- 1,000 a year are needed of this input shaft for a screw jack. It turns a bronze wheel by one tooth per turn and can be driven, or drive on, at either end.
- Datum: middle of the shaft, x along its axis; mm.
- Wheel: 24 teeth, pitch diameter 60, axial module 2.5, 20° pressure angle, right hand; its axis crosses at 90°, 42 away.
- Two 17 × 35 × 10 angular contact bearings, pressed on from the ends, inner faces at x ±35.
- The bare shaft enters through a Ø35 bore and must shift 6 sideways in it.
- Seals for a Ø15 shaft, x ±47.5 to ±51.5.
- Couplings: bore 14, hub 25 long, outer end at x ±85.5; 5 × 5 × 20 keys centred at x ±72, 3 deep in the shaft.
- Thrust 2.6 kN either way; torque 8 Nm; up to 1,500 rpm at light load, in grease.

One tooth per turn means a single-start worm with a lead of π × 2.5 = 7.85 mm. The centre distance leaves it a 24 mm pitch diameter, and the module gives a 29 mm crest.

Shaft and worm are one piece, turned from C45 bar. The flanks are hardened and polished because they slide on bronze. Beside the worm the neck is 17.4 mm, just under the 17.5 mm thread root, so the tool runs out freely.

Collars of 22 mm pass the thrust to the bearings and still leave (35 − 22)/2 = 6.5 mm for the sideways shift. An undercut beside each collar lets the grinding wheel finish the 17.01 mm seat.

The diameter then steps down to 15 and 14 mm, so bearing and seal slide on without scraping, and a 1 mm cone spares the seal lip. At 8 Nm the 14 mm end, counted as 11 mm behind its keyway, sees 16T/(πd³) = 31 MPa, which leaves room to drive further jacks.

The part in FreeCAD (millimetres):

```python
"""Worm shaft. Its axis, x in the brief, is z here; z = 0 is the middle."""

import math
import FreeCAD as App
import Part
from FreeCAD import Vector

EDGE = 0.5  # chamfer of turned edges
TIGHT = 0.01
MODULE, TEETH, PRESSURE_ANGLE = 2.5, 24, 20
CENTRES = 42
WHEEL_PITCH_D, WORM_LEAD = MODULE * TEETH, math.pi * MODULE
WORM_PITCH_D = 2 * CENTRES - WHEEL_PITCH_D
BEARING_BORE = 17
BEARING_W = 10
SEAL_BORE = 15
KEY_W, KEY_L, KEY_DEPTH = 5, 20, 3  # DIN 6885 A
SHAFT_HALF, END_D, END_L, SEAL_LEAD_IN = 85.5, 14, 27.5, 1
WORM_D, WORM_ROOT, WORM_HALF, WORM_CHAMFER = 29, 17.5, 20.5, 4
NECK_D, COLLAR_D, COLLAR_W, BEARING_X = 17.4, 22, 3, 35
UNDERCUT_D, UNDERCUT_W = 16.5, 1.5  # for the grinding wheel
KEY_X, KEY_ANGLE, KEYWAY_W = 72, 150, KEY_W - 2 * TIGHT  # P9 keyways, in line with each other


def turned(outline):
    """Revolves an outline of (diameter, z) about z."""
    points = [Vector(d / 2, 0, z) for d, z in outline]
    face = Part.Face(Part.makePolygon(points + points[:1]))
    return face.revolve(Vector(0, 0, 0), Vector(0, 0, 1), 360)


def thread_groove(root_d, open_d, pitch_d, width, flank, lead):
    """One right-hand turn of a thread's groove, `width` wide at its pitch diameter; it starts on +x at z = 0."""
    way = 1 if open_d > root_d else -1
    half = lambda d: width / 2 + way * (d - pitch_d) / 2 * math.tan(math.radians(flank))
    helix = Part.makeHelix(lead, lead, pitch_d / 2)
    points = [
        Vector(root_d / 2, 0, -half(root_d)), Vector(open_d / 2, 0, -half(open_d)),
        Vector(open_d / 2, 0, half(open_d)), Vector(root_d / 2, 0, half(root_d)),
    ]
    sweep = Part.BRepOffsetAPI.MakePipeShell(Part.Wire(helix))
    sweep.setBiNormalMode(Vector(0, 0, 1))  # keeps the profile upright
    sweep.add(Part.makePolygon(points + points[:1]))
    sweep.build()
    sweep.makeSolid()
    return sweep.shape()


step, seat, collar = SHAFT_HALF - END_L, BEARING_X + BEARING_W, BEARING_X - COLLAR_W
seat_d = BEARING_BORE + TIGHT  # m5 seat of the 7003 bearing
groove = thread_groove(WORM_ROOT, WORM_D + EDGE, WORM_PITCH_D, WORM_LEAD / 2, PRESSURE_ANGLE, WORM_LEAD)

half_outline = [
    (WORM_D, WORM_HALF - WORM_CHAMFER), (NECK_D, WORM_HALF),
    (NECK_D, collar - COLLAR_W / 2), (COLLAR_D, collar), (COLLAR_D, BEARING_X),
    (UNDERCUT_D, BEARING_X), (UNDERCUT_D, BEARING_X + UNDERCUT_W),
    (seat_d, BEARING_X + UNDERCUT_W), (seat_d, seat - EDGE), (seat_d - 2 * EDGE, seat),
    (SEAL_BORE, seat), (SEAL_BORE, step - SEAL_LEAD_IN), (END_D, step),
    (END_D, SHAFT_HALF - EDGE), (END_D - 2 * EDGE, SHAFT_HALF), (0, SHAFT_HALF),
]
shaft = turned(half_outline + [(d, -z) for d, z in reversed(half_outline)])

for turn in range(-3, 3):
    shaft = shaft.cut(groove.translated(Vector(0, 0, turn * WORM_LEAD)))

for side in (-1, 1):  # DIN 6885 keyways
    x, r = END_D / 2, KEYWAY_W / 2
    low = side * KEY_X - KEY_L / 2
    high = side * KEY_X + KEY_L / 2
    slot = Part.Wire([
        Part.LineSegment(Vector(x, r, low + r), Vector(x, r, high - r)).toShape(),
        Part.Arc(Vector(x, r, high - r), Vector(x, 0, high), Vector(x, -r, high - r)).toShape(),
        Part.LineSegment(Vector(x, -r, high - r), Vector(x, -r, low + r)).toShape(),
        Part.Arc(Vector(x, -r, low + r), Vector(x, 0, low), Vector(x, r, low + r)).toShape(),
    ])
    keyway = Part.Face(slot).extrude(Vector(-KEY_DEPTH, 0, 0))
    keyway.rotate(Vector(0, 0, 0), Vector(0, 0, 1), KEY_ANGLE)
    shaft = shaft.cut(keyway)

result = shaft
Part.show(result)
```
